This part is the barrel of a spring-return air cylinder: the piston's seal runs in it, and it holds the two end pieces together.

Each end piece has a 26.96 mm spigot and a shoulder; the shoulders face each other 85 mm apart. Each spigot has a groove centred 3.5 mm from its shoulder, 0.77 mm deep, with a 1.3 mm floor and 60° flanks, for you to grip. The seals suit a 27.0 mm bore. The piston seal (27.6 mm across its free lips) and an O-ring (27.6 mm as fitted) both go in through the rear end.

Pressure reaches 17 bar, which pulls the end pieces apart with 975 N; keep a factor of three on yield. The outside must stay within 32 mm. Expect coolant mist and a million strokes. We need 10,000 a year, with no screws or loose fasteners.

Stock 304 tube, drawn close to size, needs only cutting, facing, chamfering and a polish to 27.02 mm. It resists the mist, and when annealed it is soft enough to roll.

The wall is 0.78 mm. At 17 bar the hoop stress is 1.7 × 13.5 / 0.78 = 29 MPa, against a yield of about 205 MPa, and the outside is 28.6 mm.

For the grip, the full wall is rolled 0.8 mm deep into each groove once the end pieces are in. The tube runs on past each bead to the shoulder, so the bead isn't a free edge that could open easily. I estimate 7 kN to yield the joint against the 2.9 kN required; this is to be tested.

Each mouth opens by 0.45 mm a side over 1.5 mm, to 27.9 mm, so both seals enter without meeting an edge. The bead begins 2.4 mm in, clear of that taper. Both ends are alike, so the tube can't be fitted backwards.

The model, in build123d:

```python
"""Tube. Stainless barrel with a bead rolled in near each end."""

from math import radians, tan
from build123d import *

INCH = 25.4
BODY_D, BODY_L = 1.125 * INCH, 100.5
BORE = 27.02  # 1-1/16 in, as polished
WALL = (BODY_D - BORE) / 2
HEAD_L = 9
CAP_L = 6.5
TUBE_L = BODY_L - HEAD_L - CAP_L
MOUTH_L, MOUTH = 1.5, 0.45  # lead-in for the seals in each tube end
BEAD_Z = 3.5  # the tube runs on past the bead and butts flush on its shoulder
BEAD_DEPTH, BEAD_FLANK, WHEEL_TIP = 0.8, 60, 0.4  # the bead's corner radii are left off
ROLL_FLOOR = WHEEL_TIP + 2 * WALL * tan(radians(BEAD_FLANK / 2))  # the groove lies one wall off the wheel


def bead(r, floor):
    """Half section (r, z) of a bead or its groove, sunk from radius r; z = 0 is the tube's end."""
    half = floor / 2 + BEAD_DEPTH / tan(radians(BEAD_FLANK))
    return [(r, BEAD_Z - half), (r - BEAD_DEPTH, BEAD_Z - floor / 2), (r - BEAD_DEPTH, BEAD_Z + floor / 2), (r, BEAD_Z + half)]


length = TUBE_L
rolled = True

inside, outside = (bead(BORE / 2, ROLL_FLOOR), bead(BODY_D / 2, WHEEL_TIP)) if rolled else ([], [])
end = [*reversed(inside), (BORE / 2, MOUTH_L), (BORE / 2 + MOUTH, 0), (BODY_D / 2, 0), *outside]
with BuildPart() as tube:
    with BuildSketch(Plane.XZ):
        Polygon(*end, *[(r, length - z) for r, z in reversed(end)], align=None)
    revolve(axis=Axis.Z)

result = tube.part
```
